People step on the grille over a concrete hopper, so its slotted 10 mm plate needs crosswise support from below. Each support spans 808 mm between the inner faces of two side bars, which are 50 mm deep and hang under the plate, and the narrowest strip of plate it may follow lies between two rows of slots and is 30 mm wide. It must bear 2 kN at mid-span, let concrete fall past and stand up to a vibrator on the grille; with three to a grille, 120 are made a year.

The support should be deep to carry load and thin to let concrete by. That is a flat bar on edge: 8 mm thick, 50 mm deep, sawn to 808 mm from S355 and welded to the plate and to both side bars.

With 2 kN in the middle and no help from the plate, the moment is 2,000 × 808 / 4 = 404 N m. The bar's modulus is 8 × 50² / 6 = 3,333 mm³, so the stress is 121 MPa, about a third of the yield strength. Laid flat, the same bar would have a modulus of 533 mm³ and would bend for good.

At 8 mm it leaves 11 mm of the 30 mm strip free on each side, so it narrows no slot and there is room for the weld. Its depth matches the side bars, which gives a full-height joint at each end.

CAD program (FreeCAD, mm):

```python
"""Grille rib."""

import FreeCAD as App
import Part
from FreeCAD import Vector

GRILLE_Z = (23, 33)
FLAT_BAR = (625, 8, 50)  # a side bar's length, thickness and depth; the rib shares the last two
GRILLE_FRAME_Y = 404

_, t, depth = FLAT_BAR
piece = Part.makeBox(t, 2 * GRILLE_FRAME_Y, depth, Vector(-t / 2, -GRILLE_FRAME_Y, GRILLE_Z[0] - depth))

result = piece
Part.show(result)
```
